An Arduino Uno R3 needs a holder on top of a small motion rig, one that lets the owner lift the board out without tools. From the board's corner by the barrel jack, the board is 68.6 x 53.3 x 1.6 mm with 3.2 mm holes at (14, 2.5), (15.3, 50.7), (66, 7.6) and (66, 35.5); its USB socket (12 mm wide, centred at 38.1) and jack (9 mm wide, at 7.6) face out over the short edge, and solder pins stand up to 2 mm below it. The holder is fixed to a 24.5 mm wide beam that runs along the board's short direction and has two 45° conical pegs, 8 mm wide and 1.2 mm high, 18 mm either side of the board's centre. Plugging in pushes the board along its length; 100 a year, in air up to 50 °C.

A shallow tray, printed floor down in PETG, does this without screws. Four posts hold the board 3.4 mm above the underside. With a 1.2 mm floor that leaves 2.2 mm for the solder pins. Two posts carry 2.6 mm pins that enter the board's holes.

The board hooks under two fixed catches on one long side and snaps under a third on the other. That one sits near the free end of a 23 mm tongue, slit from the floor and at one end. Bending it 0.9 mm over a 20 mm lever strains the 2 mm wall by about 0.7%, which PETG takes repeatedly.

The loose pins shouldn't take the push of a plug, so a 10 mm wide stop on each end wall stands 0.2 mm from the board's edge. Two notches with sills just below the board's top clear the USB socket and the jack.

Conical seats through the floor drop over the beam's pegs and centre the tray for gluing.

CAD program (CadQuery, mm):

```python
"""Board tray. Origin: the middle of the underside. Front is +x, the board's long edge nearer the jack. The controller hooks under two front catches and snaps under the rear one."""

import cadquery as cq

GLUE_GAP = 0.1  # a side, in glued seats
LEAD_IN = 0.4
PEG_D = 8  # conical locating pegs on the beam
TRAY_L = 73.2
TRAY_W = 59
TRAY_H = 7.2
TRAY_WALL = 2
TRAY_END_WALL = 1.6
TRAY_FLOOR = 1.2  # leaves 2.2 for the board's solder pins
TRAY_SILL = 4.8
TRAY_NOTCHES = ((-19.6, -4.1), (13.4, 25.2))  # from the middle: USB socket, barrel jack
TRAY_PEGS = (-18, 18)  # from the middle
POST_D = 5
POST_H = 3.4  # from the underside
POST_PIN_D = 2.6  # in the board's two rear holes
POST_PIN_H = 2
BOARD_PLAY = 0.2
CATCH = 0.9  # over the board's edge
CATCH_W = 6
FRONT_CATCHES = (-6, 22)  # from the middle
REAR_CATCH = 14  # from the middle
TONGUE_L = 23  # the springy length of wall that carries it
TONGUE_SLIT = 0.8
STOP_X = 4.5  # from the middle: stops on the end walls take the force of plugging in
STOP_W = 10
UNO_L = 68.6
UNO_W = 53.3
UNO_T = 1.6
UNO_HOLES = [(14, 2.5), (15.3, 50.7), (66, 7.6), (66, 35.5)]


def in_tray(u, v):
    """A point of the controller, from the tray's middle."""
    return UNO_W / 2 - v, u - UNO_L / 2


posts = [in_tray(*hole) for hole in UNO_HOLES]
wall, edge, ledge = TRAY_W / 2 - TRAY_WALL, UNO_W / 2 + BOARD_PLAY, POST_H + UNO_T + BOARD_PLAY

tray = cq.Workplane("XY").rect(TRAY_W, TRAY_L).extrude(TRAY_H)
tray = tray.cut(
    cq.Workplane("XY", origin=(0, 0, TRAY_FLOOR)).rect(2 * wall, TRAY_L - 2 * TRAY_END_WALL).extrude(TRAY_H)
)
for start, end in TRAY_NOTCHES:
    tray = tray.cut(
        cq.Workplane("XY", origin=((start + end) / 2, -TRAY_L / 2, TRAY_SILL))
        .rect(end - start, 4 * TRAY_END_WALL)
        .extrude(TRAY_H)
    )

# slits that free the tongue
slit_x, slit_y = TONGUE_SLIT - edge, REAR_CATCH - CATCH_W / 2 - TONGUE_SLIT
for width, length in ((wall - edge + TONGUE_SLIT, TONGUE_L + TONGUE_SLIT), (TRAY_W, TONGUE_SLIT)):
    tray = tray.cut(
        cq.Workplane("XY", origin=(slit_x - width, slit_y, 0)).box(width, length, TRAY_H, centered=False)
    )

for way, y in (*[(1, at) for at in FRONT_CATCHES], (-1, REAR_CATCH)):  # catches with a lead-in
    tip = UNO_W / 2 - CATCH
    outline = [(wall, 0), (wall, TRAY_H), (tip, ledge + LEAD_IN), (tip, ledge), (edge, ledge), (edge, 0)]
    tray = tray.union(
        cq.Workplane("XZ", origin=(0, y, 0))
        .polyline([(way * x, z) for x, z in outline])
        .close()
        .extrude(CATCH_W / 2, both=True)
    )

# end stops
stop_l = (TRAY_L - UNO_L) / 2 - BOARD_PLAY
tray = tray.union(
    cq.Workplane("XY")
    .pushPoints([(STOP_X, side * (TRAY_L - stop_l) / 2) for side in (-1, 1)])
    .rect(STOP_W, stop_l)
    .extrude(POST_H + UNO_T)
)

# posts to the Arduino Uno's hole pattern
tray = tray.union(cq.Workplane("XY").pushPoints(posts).circle(POST_D / 2).extrude(POST_H))
for x, y in posts:
    if x < 0:
        tray = tray.union(
            cq.Workplane("XY", origin=(x, y, POST_H))
            .circle(POST_PIN_D / 2)
            .extrude(POST_PIN_H)
            .faces(">Z")
            .chamfer(LEAD_IN)
        )

for at in TRAY_PEGS:  # seats of the beam's pegs
    seat = cq.Solid.makeCone(
        PEG_D / 2 + GLUE_GAP, PEG_D / 2 + GLUE_GAP - TRAY_FLOOR, TRAY_FLOOR, pnt=cq.Vector(at, 0, 0)
    )
    tray = tray.cut(cq.Workplane(obj=seat))

result = tray
```
